An in-line actuator moves the pedals lengthwise and needs something to push against. Datum: the lower edge of the cross member at the front of the floor, on the actuator's centreline.

The member is slotted profile, 80 mm high, with slots 20 and 60 mm above the datum; your part goes on its rear face. The actuator's axis is level, 232 mm above the datum. Its flange is 100 mm high and 40 mm wide, with two M8 screws 40 mm above and below the axis, put in from the actuator's side. It pushes and pulls with 1.5 kN, and the pedals should not visibly spring. Two a year, indoors.

This is a cantilever: 1.5 kN acts 172 mm above the upper row of fixing screws, 258 Nm. One thick plate, laser-cut from 6061, is simpler than a thin one with gussets, and needs no welding.

At 19 mm, the section through the two upper 9 mm holes has (100 − 18) × 19.05² / 6 = 4,960 mm³, so 52 MPa, and the plate gives about 0.7 mm at the axis. Half the thickness would mean 208 MPa and some 6 mm of spring.

The foot is 100 mm wide, to hold four M8 screws 64 mm apart, two in each slot. Above the member the bending falls, so the sides taper to 40 mm at the top, the width of the actuator's flange. The plate ends 290 mm up, just over that flange. The actuator's two holes are tapped M8 right through, so no nuts have to be held behind.

A bare blank could be fixed to neither member nor actuator, so the program draws all six holes, right through: four of 9 mm, 32 mm to each side of the centreline at 20 and 60 mm above the datum, and two tapped M8 on the centreline, at 192 and 272 mm. The tapped ones are drawn at their drill's 6.8 mm.

CAD program (build123d, mm):

```python
"""Actuator stand. The origin is the datum; x runs across, y up, z from the member's face toward the actuator."""

from collections import defaultdict
from build123d import *

UNDER = (Align.CENTER, Align.CENTER, Align.MAX)
SHEET, THIN, PLATE, SLAB = 3.04, 6.35, 9.53, 19.05
CORNER = 4
SMALL_GRID = 30
PITCH = {4: 0.7, 5: 0.8, 6: 1, 8: 1.25, 10: 1.5, 12: 1.75, 16: 2}
TAP_DRILL = {4: 3.3, 5: 4.2, 6: 5, 8: 6.8, 10: 8.5, 12: 10.2, 16: 14}
THREADS = {"tap": {d: (PITCH[d], TAP_DRILL[d]) for d in PITCH}, "fine": {8: (1, 7), 12: (1.5, 10.5), 22: (1, 21)}}  # pitch and tap drill; switches and glands have fine threads
BRACE_HEAD = (96, 76, 38)
WEAR_PAD_T = 5
HEAD_T = 38
TOP_PLATES = {"Front top plate": (-72, 82), "Middle top plate": (-104, 45), "Rear top plate": (-45, 72)}
PANELS = ("Front panel", "Floor panel", "Console panel", "Floor panel", "Floor panel")  # they lift out over the drives
PEDAL_STAND = [(50, 0), (50, 80), (20, 290)]
THICK = {
    **dict.fromkeys(["Corner sole", "Bed strap", "Chain bracket", "Side plate", "Side lug", "Post bed", *TOP_PLATES, "Door top plate", "Catch top plate",
                     "Hinge cheek", "Strike", "Short strike", "Saddle", "Doubler", "Guide cheek", *PANELS, "Floor strip", "Rear floor", "Left step", "Right step",
                     "Trolley cheek", "Drive cheek", "Head cheek", "Console foot", "Console cheek", "Steering arm", "Tilt link", "Pedal carriage", "Toe back", "Toe plate"], PLATE),
    **dict.fromkeys(["Corner cap", "Post foot", "Fixed foot", "Hinge packer", "Catch arm", "Rod wedge", "Rear wedge", "Carriage", "Head arm", "Left head arm",
                     "Jack bed", "Jack plate", "Shaft foot", "Lift arm", "Lift link", "Carrier beam", "Cable arm", "Cable hanger", "Actuator stand",
                     "Lift lug", "Riser lug", "Lift packer", "Platform end", "Steering table", "Sensor wall", "Sensor lug", "Pedal slide", "Toe gusset"], SLAB),
    **dict.fromkeys(["Side cheek", "Display plate", "Pendant plate", "Guard plate"], THIN),
    "Column cover": SHEET, "Wear pad": WEAR_PAD_T, "Hinge shoe": 12, "Roof head": HEAD_T, "Front head": HEAD_T, "Rear head": HEAD_T, "Truss node": SMALL_GRID, "Brace head": BRACE_HEAD[2],
}


def mirrored(half):
    """A whole outline from its right half."""
    return half + [(-u, v) for u, v in reversed(half)]


HOLES = defaultdict(list)
DRILL_POINT = 0.3


def screw_holes(piece):
    """Cuts the piece's hole series into the part that is being built."""
    series = defaultdict(list)
    for hole in HOLES[piece]:
        series[(*hole[:4], hole.out)].append(Plane(hole.at, z_dir=hole.out))
    for (kind, d, depth, drilled, _), mouths in series.items():
        with Locations(mouths):
            if kind == "flush":
                Cone(d / 2 - depth, d / 2, depth, align=UNDER, mode=Mode.SUBTRACT)
            else:
                Cylinder(d / 2, depth, align=UNDER, mode=Mode.SUBTRACT)
            if drilled:
                drill = THREADS[kind][d][1] if kind in THREADS else d
                Cylinder(drill / 2, drilled, align=UNDER, mode=Mode.SUBTRACT)
                with Locations((0, 0, -drilled)):
                    Cone(0, drill / 2, DRILL_POINT * drill, align=UNDER, mode=Mode.SUBTRACT)


def outline(points, radius=CORNER):
    """A polygon with rounded corners."""
    turn = sum(a[0] * b[1] - a[1] * b[0] for a, b in zip(points, points[1:] + points[:1]))
    with BuildSketch() as sketch:
        Polygon(*(points if turn > 0 else points[::-1]), align=None)
        if radius:
            fillet(sketch.vertices(), radius)
    return sketch.sketch


piece = "Actuator stand"
points = mirrored(PEDAL_STAND)
# Four clear M8 screws into the member's slots; two are tapped M8 for the actuator, and drawn at their tap drill
bores = [(x, y, 9) for x in (-32, 32) for y in (20, 60)] + [(0, y, TAP_DRILL[8]) for y in (192, 272)]
radius = CORNER

with BuildPart() as part:
    with BuildSketch():
        add(outline(points, radius))
        for x, y, d in bores:
            with Locations((x, y)):
                Circle(d / 2, mode=Mode.SUBTRACT)
    extrude(amount=THICK[piece])
    screw_holes(piece)

result = part.part
```
